Twelve M3 × 16 screws of class 12.9, on a 40 mm circle, hold a robot's turntable to the output of its base reducer. They pass an 8 mm aluminium wall that yields at 160 MPa, and enter threads 4.5 mm deep. The joint must hold 87 N m by friction, for which each screw is drawn to 4 kN; this part lies under the heads (Ø5.5 mm) and protects the wall. It sits on a flat seat of Ø48 mm, round a cable sleeve's flange of Ø33 mm that lies on the same seat. Yearly need: 400.

Straight on the aluminium, 4 kN under a 5.5 mm head round a 3.4 mm hole gives 272 MPa, and the heads would sink in until the preload was gone. A steel ring spreads it. From 33.6 to 47 mm across it fills the seat, with 0.3 mm round the flange and 0.5 mm to the seat's wall, and brings the pressure down to about 70 MPa on average.

The thickness is 4 mm. Below 3.5 mm the 16 mm screws would reach the end of their threads; at 4 mm they stop 0.5 mm short. C45 bears the pressure under the heads. The ring is turned and parted off from tube, and its twelve 3.4 mm holes are drilled in a jig. The turned edges are broken by 0.3 mm so that it lies flat.

The part in FreeCAD (millimetres):

```python
"""J1 clamp plate."""

import math
import FreeCAD as App
import Part
from FreeCAD import Vector

CLEAR = {3: 3.4, 4: 4.5, 5: 5.5, 6: 6.6, 8: 9}


def bolt_circle(d, count, start=0):
    angles = [math.radians(start + 360 * k / count) for k in range(count)]
    return [(d / 2 * math.cos(a), d / 2 * math.sin(a)) for a in angles]


out_screw = 3
out_holes = bolt_circle(40, 12)

# A steel plate under the heads of a reducer's output screws, so that they take their full preload
# z from the casting toward the screws' heads. That of J1 is a ring round the sleeve's flange
rim, thick = 47 / 2, 4
bore = 33 / 2 + 0.3

plate = Part.makeCylinder(rim, thick).cut(Part.makeCylinder(bore, thick))
plate = plate.makeChamfer(0.3, [e for e in plate.Edges if isinstance(e.Curve, Part.Circle)])

screws = [Part.makeCylinder(CLEAR[out_screw] / 2, thick + 2, Vector(x, y, -1)) for x, y in out_holes]

result = plate.cut(screws)
Part.show(result)
```
